Needed: 50 driving pulleys a year for a machining spindle, driven 1:1 from its motor by a round-tooth belt of 8 mm pitch, 30 mm wide. The spindle's pulley has 36 teeth and guides the belt sideways. From the motor's flange face, the shaft is 42 mm in diameter and 113 mm long, the middle of the belt lies at 75 mm, and a 12 mm wide key reaches from 20 to 110 mm, standing 2.5 mm out of the shaft. The motor gives 35 N m continuously and 70 N m at peak, reverses often and runs at up to 6,000 rpm. The pulley goes in with the motor through a 120 mm hole.

The ratio fixes 36 teeth, which makes the rim about 90 mm across, so it passes the 120 mm hole. I make the toothed part 36 mm wide, 3 mm more than the belt on each side, and leave off flanges because the other pulley guides the belt.

A hub 58 mm in diameter runs a further 36 mm towards the motor. It doubles the length on the shaft and gives a place for an M8 set screw, opposite the key and clear of the teeth.

Frequent reversing would make a loose bore fret, so the bore is honed 0.03 mm under the shaft's size and the pulley is shrunk on. The key could carry the peak alone: 70 N m at 21 mm radius is 3.3 kN, and on 67 × 2.5 mm of straight flank that is 20 MPa.

C45 bar is turned, the tooth gaps are drilled and milled from both ends, and the keyway is broached right through.

The part in CadQuery (millimetres):

```python
"""Motor pulley. Its toothed end lies at z = 0, 93 mm from the motor's flange face, and z points towards the motor."""

import math
import cadquery as cq

SHRINK = 0.03
BELT_PITCH = 8
MOTOR_TEETH = 36
PULLEY_W = 36
MOTOR_HUB_D = 58
SHAFT, KEY = 42, 12  # servo 180, with the long shaft of 5.5 kW


def pulley_radius(teeth):
    return (BELT_PITCH * teeth / math.pi - 1.37) / 2  # timing pulley 8M


def pulley_body(teeth, bore, key, length, play=0.02):
    """The toothed rim with its hub, bored and keyed along its whole length."""
    rim = (
        cq.Sketch()
        .circle(pulley_radius(teeth))
        .parray(pulley_radius(teeth) - 0.8, 0, 360, teeth)
        .circle(2.6, mode="s")
        .reset()
        .vertices()
        .fillet(0.8)
        .reset()
    )
    hub = cq.Workplane("XY", origin=(0, 0, PULLEY_W)).circle(MOTOR_HUB_D / 2).extrude(length - PULLEY_W)
    r = (bore + play) / 2
    shaft = (
        cq.Workplane("XZ")
        .polyline([(0, 0), (r + 0.5, 0), (r, 0.5), (r, length - 0.5), (r + 0.5, length), (0, length)])
        .close()
        .revolve(360, (0, 0), (0, 1))
    )
    keyway = cq.Workplane("XY").box(key, bore / 2 + 3.3, length, centered=(True, False, False))
    return cq.Workplane("XY").placeSketch(rim).extrude(PULLEY_W).union(hub).cut(shaft).cut(keyway)


pulley = pulley_body(MOTOR_TEETH, SHAFT, KEY, 2 * PULLEY_W, -SHRINK)
set_screw = cq.Workplane("XZ", origin=(0, -MOTOR_HUB_D / 2, 1.5 * PULLEY_W)).circle(8 / 2).extrude(-20)  # M8 set screw

result = pulley.cut(set_screw)
```
